This sheet closes the top of a furnace's microwave cavity and carries some of the wiring. Measure in mm: x from the cavity's middle, y from the rear wall's outer face, z from the roof's underside.

- It lies on the side walls' lips, which reach x ±190, and meets the stainless rear wall at y 0.76 and front frame at y 364.09. Seams must be closed to microwaves.
- Three M4 screws come through the rear wall at z 11, x -176, -88 and 119. They hold a power module of about 0.4 kg with its heat sink, and a brace, and need threads here.
- The rear wall also has a spare 3.2 hole for a 4.2 tapping screw at x 157, z 12.5. It goes on through this part.
- Vents in the rear wall begin at z 17.2 and stay open.
- On top: a thermostat (M3, 24 apart along x, middle -60, 192), a terminal strip (M3, 72 apart along y, middle -152, 90), cable ties on M3 at (-86, 152), (-159, 205) and (-173, 47), and M4 earth studs at (-127, 34) and (-155, 18).
- Yearly need: 200.

A flat lid would close the sides, but it would have nothing to weld to at front and rear. So I bend a flange up at each of those ends. Both stand outside the cavity, and the underside stays flat on the walls' lips.

The sheet is stainless 304, 0.76 thick, like metal to its neighbours for welding. It is 380 wide, to cover both lips. Laser and brake make it without tools of its own.

The front flange is 10 high. The rear one is 16.5, because it carries the three weld nuts for the screws through the rear wall. However a nut is turned, it stays within 11 + 5.25 = 16.25; a 10 flange could not hold it. The vents begin at 17.2, which leaves 0.7 free.

Everything on top sits on welded studs: seven holes of 3.1 for M3 and two of 4.1 for the earth studs. No screw then passes into the cavity, and each stud's head closes its own hole.

The part in FreeCAD (millimetres):

```python
"""Cavity roof. The origin is in the cavity's middle, level with the rear wall's outer face, on the underside.
The places listed below count from the furnace's own origin, which lies at x -47, z -285 here."""

import math
import FreeCAD as App
import Part
from FreeCAD import Vector

PAIR = (-1, 1)
T_SKIN = 0.76
T_FRAME = 0.91
PILOT = 3.2
STUD_HOLE = 4.1
STUD_HOLE_S = 3.1
WELD_NUT_HOLE = 6
DEPTH = 365
SPARE_HOLES = [(181, 66), (204, 297.5)]  # x, z
TUBE_X, TUBE_Z = 47, 187
CAVITY_W = 360
CAVITY_H = 196
CAVITY_FLANGE = 10
ROOF_FLANGE = 16.5
CAVITY_Y0, CAVITY_Y1 = T_SKIN, DEPTH - T_FRAME
ROOF_Z = TUBE_Z + CAVITY_H / 2 + T_SKIN
CUTOUT_PITCH = 24
ROOF_CUTOUT = (-13, 192)  # x, y
STRIP = (-105, 90)
STRIP_HOLES = 72
EARTH_STUDS = [(-80, 34), (-108, 18)]
ANCHOR_REACH = 13
ROOF_TIES = {"strip": (-52, 150, 100), "edge": (-112, 192, 180), "earth": (-126, 34, 180)}  # x, y, heading
BRACE_SCREW = (166, 296)
THYRISTOR = (-85, 296)
THYRISTOR_PITCH = 88
THYRISTOR_SCREWS = [(THYRISTOR[0] + s * THYRISTOR_PITCH / 2, THYRISTOR[1]) for s in PAIR]  # x, z
WELD_NUTS = [BRACE_SCREW, *THYRISTOR_SCREWS]  # behind the roof's flange
X, Y, Z = Vector(1, 0, 0), Vector(0, 1, 0), Vector(0, 0, 1)


def anchor_studs():
    """The x, y of each roof anchor's stud, which lies to the side of its bundle."""
    studs = []
    for x, y, heading in ROOF_TIES.values():
        a = math.radians(heading)
        studs.append((x + ANCHOR_REACH * math.sin(a), y - ANCHOR_REACH * math.cos(a)))
    return studs


def roof_studs():
    """The x, y of each M3 stud on the roof."""
    cutout = [(ROOF_CUTOUT[0] + s * CUTOUT_PITCH / 2, ROOF_CUTOUT[1]) for s in PAIR]
    strip = [(STRIP[0], STRIP[1] + s * STRIP_HOLES / 2) for s in PAIR]
    return cutout + strip + anchor_studs()


def drill(shape, d, depth, places, up=Z):
    return shape.cut([Part.makeCylinder(d / 2, depth, place, up) for place in places])


def tray(x0, x1, y0, y1, t, south, north):
    """A sheet on z = 0 with flanges of these outside heights, on square bends of inside radius t."""

    def line(ya, za, yb, zb):
        return Part.LineSegment(Vector(x0, ya, za), Vector(x0, yb, zb)).toShape()

    def bend(y, inward, r):
        centre = Vector(x0, y + inward * 2 * t, 2 * t)
        k = r * math.sqrt(0.5)
        return Part.Arc(centre - Vector(0, inward * r, 0), centre - Vector(0, inward * k, k), centre - Vector(0, 0, r)).toShape()

    section = Part.Wire([
        line(y0, south, y0, 2 * t),
        bend(y0, 1, 2 * t),
        line(y0 + 2 * t, 0, y1 - 2 * t, 0),
        bend(y1, -1, 2 * t),
        line(y1, 2 * t, y1, north),
        line(y1, north, y1 - t, north),
        line(y1 - t, north, y1 - t, 2 * t),
        bend(y1, -1, t),
        line(y1 - 2 * t, t, y0 + 2 * t, t),
        bend(y0, 1, t),
        line(y0 + t, 2 * t, y0 + t, south),
        line(y0 + t, south, y0, south),
    ])
    return Part.Face(section).extrude(X * (x1 - x0))


def rear(x, z):
    return Vector(x - TUBE_X, CAVITY_Y0, z - ROOF_Z + T_SKIN)


half = CAVITY_W / 2 + CAVITY_FLANGE
roof = tray(-half, half, CAVITY_Y0, CAVITY_Y1, T_SKIN, south=ROOF_FLANGE, north=CAVITY_FLANGE)
roof = drill(roof, WELD_NUT_HOLE, T_SKIN, [rear(*p) for p in WELD_NUTS], Y)
roof = drill(roof, PILOT, T_SKIN, [rear(*SPARE_HOLES[1])], Y)
roof = drill(roof, STUD_HOLE_S, T_SKIN, [Vector(x - TUBE_X, y, 0) for x, y in roof_studs()])
roof = drill(roof, STUD_HOLE, T_SKIN, [Vector(x - TUBE_X, y, 0) for x, y in EARTH_STUDS])

result = roof
Part.show(result)
```
